A reception robot's torso stands on four uprights between two horizontal plates, and I'd like you to design the upright.

The plates' facing surfaces are 270 mm apart, and each plate is 4.76 mm thick. Both have 5.5 mm holes at the same four places: 32 mm left and right of the column's axis, and 72 mm ahead of and behind it. Cables pass nearby, so stay inside a 30 mm square centred on each hole.

The worst load is a visitor pushing sideways with 50 N, 750 mm above the lower plate. The weight above is under 10 kg. The plates must stay parallel, and either one must come off without disturbing the other. The robot works indoors. Eight uprights are needed a year.

The push makes 50 × 0.75 = 38 N m at the lower plate. Two posts on each side, 64 mm apart, share it as about 300 N of pull or thrust each. One M5 screw in each end holds that easily.

I use bought 20 × 20 mm slotted profile in 6063 aluminium, sawn to 270 mm. It sits inside the 30 mm square, and its broad ends keep the plates square to it. Eight pieces a year don't justify a section of our own.

Each end is drilled and tapped M5 on the centre, 14 mm deep. An M5 × 16 screw through the 4.76 mm plate reaches 11.2 mm into the thread, so it clamps before it bottoms. Separate screws at the two ends let either plate come off alone. All four posts should be cut at one saw stop, because a difference in length tilts the torso.

The part in CadQuery (millimetres):

```python
"""Long post."""

import cadquery as cq

coarse = {2: 0.4, 2.5: 0.45, 3: 0.5, 4: 0.7, 5: 0.8, 6: 1}  # ISO 261 pitches
post_size = 20
long_post = 270
post_thread = 14


def tap(d, depth):
    """Blind tapped hole: the thread, three pitches of core hole and the drill's point."""
    core, end = (d - coarse[d]) / 2, depth + 3 * coarse[d]
    side = [(0, 0), (0, -end - 0.6 * core), (core, -end), (core, -depth), (d / 2, -depth), (d / 2, 0)]
    return cq.Workplane("XZ").polyline(side).close().revolve(360, (0, 0), (0, 1))


def post_outline():
    """The slotted 20 x 20 profile."""
    half = post_size / 2
    side = [(-half + 1, half), (-3.1, half), (-3.1, half - 1.8), (-5.5, half - 1.8), (-5.5, 6.8), (-2.7, 4), (2.7, 4), (5.5, 6.8), (5.5, half - 1.8),
            (3.1, half - 1.8), (3.1, half), (half - 1, half)]
    return [(x * c + y * s, y * c - x * s) for c, s in ((1, 0), (0, 1), (-1, 0), (0, -1)) for x, y in side]


length = long_post
thread = tap(5, post_thread)

result = (
    cq.Workplane("XY")
    .polyline(post_outline())
    .close()
    .extrude(length)
    .cut(thread.translate((0, 0, length)))
    .cut(thread.rotate((0, 0, 0), (0, 1, 0), 180))
)
```
